- Carries the thumb's push from a pipette's button down to its piston, through the middle of the volume screw.
- Datum: the screw's lower end at the 200 µL setting, with the button up.
- The screw's bore is 2.6 mm, from 0 to 28.3 mm. A drive sleeve above it has a bore of at least 2.9 mm, up to 45 mm.
- The button's plastic stem is moulded on at 85–93 mm and closes over the top end. It must not pull off.
- Below 0 sits a steel stop plug, 4 mm long and tapped M2 × 0.4. It is fitted after the rod, from below, and meets the screw's end.
- Travel is 19 mm down. The springs and seal then push back with 24 N; beyond that the stem lands on the sleeve.
- Stem and screw are keyed together elsewhere, so setting the volume puts no torque through the rod. The plug is tightened while the button is held, and that torque does pass through stem and rod.
- Steam at 121 °C for 20 minutes. Yearly need: 50,000.

With only the plug's tightening torque to carry, the rod can be round bar, knurled under the stem. Bright stainless 303 of 2.5 mm needs turning only at its ends, and it resists the steam.

- **Diameter:** 2.5 mm slides in the 2.6 mm bore. Taken as pinned over its full 93 mm, it would buckle at π² × 193,000 × 1.92 / 93² = about 420 N, against 24 N.
- **Foot:** an M2 × 0.4 spigot, 3.8 mm long, stays just inside the 4 mm plug. The plug seats on the shoulder left by the step from 2.5 to 2 mm. Thrust so passes through 1.77 mm² of shoulder at 24 / 1.77 = 14 MPa, and not through the thread.
- **Thread relief:** 1 mm long, so that the thread can finish and the plug can reach the shoulder.
- **Top:** a groove 1 mm wide and 0.3 mm deep lies midway along the stem's hub. Plastic fills it and keeps the stem from pulling off. The thumb's push goes through the rod's end.
- **Knurl:** under the stem, a smooth bar would resist the plug's tightening only by friction. At 0.05 N·m that is 50 / 1.25 = 40 N around the bar's surface, and the stem could slip. So 16 straight V-grooves, 0.15 mm deep and at 0.49 mm pitch, run from 86 to 92 mm, on both sides of the ring groove. Over the 5 mm that the ring groove leaves them, their flanks offer 16 × 5 × 0.15 = 12 mm². The stem's polypropylene bears on them at 40 / 12 = 3.3 MPa, and it yields only near 30 MPa.

The part in FreeCAD (millimetres):

```python
"""Plunger rod. Its top is knurled and grooved for the stem that is moulded on it."""

import FreeCAD as App
import Part
from FreeCAD import Vector

PITCH = 0.8
OVERRUN = PITCH / 2
STEM_HUB = 135
STEM_HUB_L = 8
DECK = 56.5
NUT_L = 6.5
STOP_L = 3.6
ROD_D = 2.5
SPIGOT_D = 2
SPIGOT_L = 3.8
THREAD_DEPTH = 0.3
RELIEF = 1
KNURL_GROOVES = 16
KNURL_DEPTH = 0.15
KNURL_END = 1  # plain bar at each end of the stem's hub
SCREW_LOW = DECK - NUT_L - OVERRUN - STOP_L
ROD_L = STEM_HUB + STEM_HUB_L / 2 - SCREW_LOW


def spin(*points):
    """Revolves a polygon of (radius, height) about z."""
    corners = [Vector(x, 0, z) for x, z in points]
    section = Part.Face(Part.makePolygon(corners + corners[:1]))
    return section.revolve(Vector(0, 0, 0), Vector(0, 0, 1), 360)


def knurl_groove(angle):
    """A straight V-groove of 90 degrees, to be cut along the bar under the stem."""
    low, bottom, half = ROD_L - STEM_HUB_L + KNURL_END, ROD_D / 2 - KNURL_DEPTH, KNURL_DEPTH + 0.1
    corners = [Vector(bottom, 0, low), Vector(bottom + half, -half, low), Vector(bottom + half, half, low)]
    groove = Part.Face(Part.makePolygon(corners + corners[:1])).extrude(Vector(0, 0, STEM_HUB_L - 2 * KNURL_END))
    groove.rotate(Vector(0, 0, 0), Vector(0, 0, 1), angle)
    return groove


r, spigot_r, groove = ROD_D / 2, SPIGOT_D / 2, ROD_L - (STEM_HUB_L + RELIEF) / 2
root, neck = spigot_r - THREAD_DEPTH, r - THREAD_DEPTH
rod = spin((0, -SPIGOT_L), (root, -SPIGOT_L), (spigot_r, THREAD_DEPTH - SPIGOT_L), (spigot_r, -RELIEF), (root, -RELIEF), (root, 0), (r, 0),
           (r, groove), (neck, groove), (neck, groove + RELIEF), (r, groove + RELIEF), (r, ROD_L), (0, ROD_L))
for k in range(KNURL_GROOVES):
    rod = rod.cut(knurl_groove(360 / KNURL_GROOVES * (k + 0.5)))

result = rod
Part.show(result)
```
